- Protects three motor leads on top of a quadcopter's arm from grass and broken propellers.
- The leads are 1.7 mm in diameter and lie side by side at 1.8 mm pitch, on the arm's centreline.
- They stay soldered at both ends when the cover is changed.
- The arm's top is flat and at least 10.4 mm wide.
- Measured from the craft's centre, a plate ends at 43.8 mm and a sleeve round the leads begins at 88.5 mm; the cover fits between them.
- It must come off for repairs without cutting a lead.
- 24,000 a year.

Since the leads stay soldered in a repair, a closed tube is out. I use a channel, open below, that drops over them. Its section is the same all along, so it is extruded in polycarbonate and sawn to 39 mm. Polycarbonate is tough enough for a flying blade fragment.

The three leads together are 5.3 mm wide. The channel has 5.8 × 2.3 mm inside, so they lie flat without being pinched. With 1.2 mm walls it measures 8.2 × 3.5 mm outside, and the arm shows at least 1.1 mm on each side. The upper edges are rounded so that grass slides off.

The two wall ends, each 1.2 mm wide, stick to the arm with double-sided tape, which peels for a repair. That is a narrow bond, and a hard scrape may lift the cover; the leads stay in place without it.

CAD program (FreeCAD, mm):

```python
"""Lead cover. x runs outward along the arm from the cover's inner end, which lies 48.5 from the craft's centre; z = 0 is the arm's top."""

import FreeCAD as App
import Part
from FreeCAD import Vector

COVER_L = 39
COVER_W = 8.2
COVER_H = 3.5
COVER_WALL = 1.2


def rounded_bar(width, height, radius):
    """A bar along the cover's length, standing on z = 0, with its two long top edges rounded."""
    bar = Part.makeBox(COVER_L, width, height, Vector(0, -width / 2, 0))
    edges = [e for e in bar.Edges
             if abs(e.CenterOfMass.z - height) < 1e-4 and abs(abs(e.CenterOfMass.y) - width / 2) < 1e-4]
    return bar.makeFillet(radius, edges)


outside = rounded_bar(COVER_W, COVER_H, 0.6)
channel = rounded_bar(COVER_W - 2 * COVER_WALL, COVER_H - COVER_WALL, 0.4)
cover = outside.cut(channel)

result = cover
Part.show(result)
```
